- Guides the lower run of an energy chain on the deck of a welding cell, as the chain lays itself down and lifts again.
- Datum: the deck's top, the chain's centreline, and the bolts of the chain's fixed end (s = 0), with s toward the front.
- Chain: links 58 wide and 50 high. The fixed end has two M5 bolts at ±17, which pass on through the 1.5 mm steel deck to nuts.
- The flat run ends between s = 97 and s = 397, depending on the bridge. The loop hangs forward of that.
- Load: the chain's weight and light sideways rubbing.
- Room: 50 to the left of the centreline, 110 to the right, s from −500 to 590.
- Spatter and dust fall here.
- One per cell, 12 a year.

A shallow channel keeps the links in line wherever they land. It is laser-cut from 2 mm mild steel, bent twice on the brake and painted black. Steel stands the rubbing and the spatter, and the part is too simple for anything dearer.

The channel is 68 mm wide inside, 5 mm more than the chain on each side. The bends have an inner radius of 2 mm, so the links stay clear of them. The sides rise 22 mm, less than half a link's height, which is enough to guide the chain and leaves it easy to lift out.

It runs from s = −35 to 555, well past the farthest point where the chain lies flat, so a link that comes down early still lands inside.

The chain's own two bolts clamp the rear end to the deck. Two 4.5 mm holes near the front take tapping screws.

CAD program (build123d, mm):

```python
"""Chain tray. z = 0 is the deck's top and x = 0 the chain's centreline; y runs toward the back, with the chain's bolts at y = 35, so s = 35 - y."""

import math
from typing import NamedTuple
from build123d import *

UP = (0, 0, 1)
RIGHT = (1, 0, 0)
BACK = (0, 1, 0)
FRONT = (0, -1, 0)
CUT = Mode.SUBTRACT
G18 = 9.73  # G1/8, ISO 228
PITCH = {3: 0.5, 4: 0.7, 5: 0.8, 6: 1, 8: 1.25, 10: 1.5, 12: 1, 16: 2, 20: 1.5, G18: 0.907}
CLEARANCE = {3: 3.4, 4: 4.5, 5: 5.5, 6: 6.6, 8: 9, 10: 11}
COUNTERBORE = {4: 8, 5: 9.5, 6: 11, 8: 14, 10: 17.5}
WING_Z = 68
TABLE_Z = 700
TABLE_T = 20
FLOOR_OF_CABIN = TABLE_Z - TABLE_T
X_STAGE_Z = 1128
BRIDGE_Y, FOOT_T = -215, 12  # the middle of the X carriages
FOOT_Z = X_STAGE_Z + WING_Z
BEAM_H = 110
BEAM_D = 50
BEAM_FRONT = -255
BEAM_SKIM = 1  # milled off the tube's front and underside
BEAM_Z = FOOT_Z + FOOT_T - BEAM_SKIM + BEAM_H / 2
RAM_X = -88
SADDLE_T = 16
SADDLE_FRONT = BEAM_FRONT + BEAM_D + 3
Z_STAGE_BACK = SADDLE_FRONT + SADDLE_T + WING_Z
END_BOLT = (45, 17)
ANCHOR_T = 5
X_CHAIN_X, TRAY_T, TRAY_W, TRAY_H, TRAY_Y = -770, 2, 72, 22, (-520, 70)
Y_CHAIN_Y, Z_CHAIN_X, Z_PLATE_T = -292, RAM_X - 95, 6


class Holes(NamedTuple):
    """A row of a piece's hole table: kind is tap, clear, cone (countersunk), ream or plain; way points out of the face."""

    kind: str
    size: float
    points: list
    way: tuple
    depth: float
    blind: bool = False
    sink: float = 0
    runout: float = 1  # of the drill, beyond the reamer

    @property
    def drill(self):
        if self.kind == "tap":
            return round(self.size - PITCH[self.size] + 0.001, 1)
        return {"ream": round(self.size - 0.14, 1), "plain": self.size}.get(self.kind) or CLEARANCE[self.size]

    @property
    def drilled(self):
        """Depth of the drill's full diameter."""
        return self.depth + self.blind * {"tap": 3 * PITCH.get(self.size, 0), "ream": self.runout}.get(self.kind, 0)

    def section(self):
        """Radius and depth, from the mouth inward."""
        r, end = self.drill / 2, self.depth + 0.1 * (not self.blind)
        if self.kind == "tap":
            steps = [(self.size / 2, 0), (self.size / 2, end)]
        elif self.kind == "ream":
            steps = [(self.size / 2 + 0.3, 0), (self.size / 2, 0.3), (self.size / 2, end)]
        elif self.kind == "cone":
            steps = [(1.12 * self.size, 0), (r, 1.12 * self.size - r), (r, end)]
        elif self.sink:
            steps = [(COUNTERBORE[self.size] / 2, 0), (COUNTERBORE[self.size] / 2, self.sink), (r, self.sink), (r, end)]
        else:
            steps = [(r, 0), (r, end)]
        if self.blind and self.drilled > end:
            steps += [(r, end), (r, self.drilled)]
        return [(0, 0), *steps, (0, steps[-1][1] + 0.6 * r * self.blind)]


def facing(point, way):
    return Plane(origin=tuple(point), z_dir=tuple(way)).location


def drill(table):
    """Cuts a hole table into the piece that is being built."""
    for holes in table.values():
        outline = Wire.make_polygon([(r, 0, -depth) for r, depth in holes.section()])
        tool = Solid.revolve(Face(outline), 360, Axis.Z)
        add([tool.moved(facing(p, holes.way)) for p in holes.points], mode=CUT)


def folded(plane, middle, thickness):
    """A sheet's section about its middle line; each bend has one thickness as its inner radius."""
    with BuildSketch(plane) as sketch:
        with BuildLine() as line:
            FilletPolyline(*middle, radius=1.5 * thickness)
        trace(line.edges(), thickness)
    return sketch.sketch


def grid(xs, ys, zs):
    rows = [v if isinstance(v, (tuple, list, range)) else (v,) for v in (xs, ys, zs)]
    return [(x, y, z) for x in rows[0] for y in rows[1] for z in rows[2]]


def both(v, about=0):
    return (about - v, about + v)


class Link(NamedTuple):
    """A series of chain; its stops meet at the radius."""

    pitch: float
    height: float
    radius: float
    pieces: tuple  # link, fixed end, moving end

    @property
    def bend(self):
        return math.degrees(2 * math.asin(self.pitch / 2 / self.radius))

    @property
    def end_height(self):
        return self.height + 2


class Chain(NamedTuple):
    """plane: at the fixed pin, x along the fixed run, z toward the other run. radius: half the way between the runs. end: x of the moving pin."""

    plane: Plane
    radius: float
    links: int
    end: float
    sense: int
    link: Link


SMALL_LINK = Link(46, 35, 88, ("Chain link", "Fixed chain end", "Moving chain end"))
LARGE_LINK = Link(90, 50, 165, ("X chain link", "Fixed X chain end", "Moving X chain end"))
X_CHAIN_R, Y_CHAIN_R, Z_CHAIN_R, X_CHAIN_Y = 172, 130, 115, -10
Z_CHAIN_Y = Z_STAGE_BACK + Z_PLATE_T + SMALL_LINK.end_height / 2 - 2 * Z_CHAIN_R
CHAINS = {
    "X": Chain(Plane((X_CHAIN_X, X_CHAIN_Y, FLOOR_OF_CABIN + TRAY_T + LARGE_LINK.end_height / 2), FRONT, UP), X_CHAIN_R, 10, X_CHAIN_Y - BRIDGE_Y, -1, LARGE_LINK),
    "Y": Chain(Plane((-400, Y_CHAIN_Y, BEAM_Z + BEAM_H / 2 + ANCHOR_T + SMALL_LINK.end_height / 2), RIGHT, UP), Y_CHAIN_R, 24, 370, 1, SMALL_LINK),
    "Z": Chain(Plane((Z_CHAIN_X, Z_CHAIN_Y, 1668), UP, BACK), Z_CHAIN_R, 13, 97, 1, SMALL_LINK),
}


def chain_ends(axis):
    """Frames of the fixed and the moving end bracket."""
    chain = CHAINS[axis]
    return chain.plane.location, chain.plane.location * Location((chain.end, 0, 2 * chain.radius), (0, 180, 0))


def end_bolts(axis, moving, side):
    """Where an end bracket's two bolts meet its outer (-1) or inner (1) face."""
    frame = chain_ends(axis)[moving]
    return [(frame * Pos(END_BOLT[0] * (1 if moving else -1), y, side * CHAINS[axis].link.end_height / 2)).position for y in both(END_BOLT[1])]


def local(points, origin):
    return [tuple(Vector(p) - Vector(origin)) for p in points]


TRAY_AT = (X_CHAIN_X, 0, FLOOR_OF_CABIN)
TRAY_HOLES = {
    "chain": Holes("clear", 5, local(end_bolts("X", False, -1), TRAY_AT), UP, TRAY_T),
    "deck": Holes("clear", 4, grid(both(END_BOLT[1]), TRAY_Y[0] + 15, TRAY_T), UP, TRAY_T),
}

x, z = (TRAY_W - TRAY_T) / 2, TRAY_T / 2
with BuildPart() as tray:
    extrude(folded(Plane.XZ.offset(-TRAY_Y[0]), [(-x, TRAY_H), (-x, z), (x, z), (x, TRAY_H)], TRAY_T), TRAY_Y[1] - TRAY_Y[0], dir=BACK)
    drill(TRAY_HOLES)

result = tray.part
```
